A UV lamp of about 0.6 kg lies crosswise under the end of a robot arm. I need the fixed half of its holder; a colleague draws the loose half. Ten a year.

Datum is the lamp's axis, with z = 0 in the middle of the holder. The lamp has a neck 48 mm across from z = -24 to +9, where a 57 mm shoulder begins. In the neck is a blind hole for a 4 mm pin, at z = 4, on the side toward the arm. The arm ends in a round plate, 76 mm across, whose face is 30 mm from the lamp's axis. It has two countersunk M4 holes 44 mm apart, across the lamp. The loose half is pulled on by two M3 screws, each 28.5 mm from the axis.

The lamp must come off without disturbing the plate and go back in the same direction. The arm swings at up to 180°/s.

I mill a saddle from a block of 6061-T6: 66 mm across, 18 mm wide, with half of a 48 mm bore. The width runs from z = -9 to +9, so the lamp's shoulder rests against its side. At the thinnest place, under the neck, 6 mm of metal remain, plenty for a 0.6 kg lamp.

The block stops 0.5 mm short of the lamp's axis. If the loose half does the same, the 1 mm slit lets the screws clamp the neck and not each other's faces.

The M4 threads are in the flat back and stay tight when the lamp comes off. The M3 threads are in the split faces, in 9 mm of metal beside the bore. A pressed 4 mm pin at z = 4 keeps the lamp from turning, and because it is off the middle, a reversed lamp will not seat. Black anodising finishes it.

The part in FreeCAD (millimetres):

```python
"""Lamp clamp. The saddle of a split clamp. Its pin stands off the middle, so that the lamp lies in it one way only."""

import FreeCAD as App
import Part
from FreeCAD import Vector

DOWEL_D = 4
PRESS = 0.03
CLAMP_D = 66
CLAMP_H = 30
CLAMP_T = 18
CLAMP_SCREW = 22
CLAMP_SLIT = 1
CLAMP_BOLT = 28.5
CLAMP_PIN_Z = 4
LAMP_NECK = (48, -24)
PITCH = {2.5: 0.45, 3: 0.5, 4: 0.7, 5: 0.8, 6: 1, 8: 1.25, 12: 1}
TAP_DRILL = {2.5: 2.05, 3: 2.5, 4: 3.3, 5: 4.2, 6: 5, 8: 6.8, 12: 11}
POINT = 0.3  # height of a 118 degree point over its diameter
TO_X = Vector(1, 0, 0)
FROM_X = Vector(-1, 0, 0)


def drilled_room(mouth, inward, d, depth):
    """What the drill takes out, with its point."""
    shank = Part.makeCylinder(d / 2, depth, mouth, inward)
    point = Part.makeCone(d / 2, 0, POINT * d, mouth + inward * depth, inward)
    return shank.fuse(point)


def tapped(m, thread, mouth, inward):
    """What drill and tap take out; a thread stands at its major diameter."""
    room = drilled_room(mouth, inward, TAP_DRILL[m], thread + 3 * PITCH[m])
    return room.fuse(Part.makeCylinder(m / 2, thread, mouth, inward))


CLAMP_PIN = Vector(CLAMP_H, 0, CLAMP_PIN_Z)
CLAMP_HOLES = [drilled_room(CLAMP_PIN, FROM_X, DOWEL_D - PRESS, CLAMP_H - LAMP_NECK[0] / 2 + 2)]
for side in (-1, 1):
    CLAMP_HOLES.append(tapped(4, 10, Vector(CLAMP_H, side * CLAMP_SCREW, 0), FROM_X))
    CLAMP_HOLES.append(tapped(3, 10, Vector(CLAMP_SLIT / 2, side * CLAMP_BOLT, 0), TO_X))

clamp = Part.makeBox(CLAMP_H - CLAMP_SLIT / 2, CLAMP_D, CLAMP_T, Vector(CLAMP_SLIT / 2, -CLAMP_D / 2, -CLAMP_T / 2))
clamp = clamp.cut(Part.makeCylinder(LAMP_NECK[0] / 2, 2 * CLAMP_T, Vector(0, 0, -CLAMP_T)))
for hole in CLAMP_HOLES:
    clamp = clamp.cut(hole)

result = clamp
Part.show(result)
```
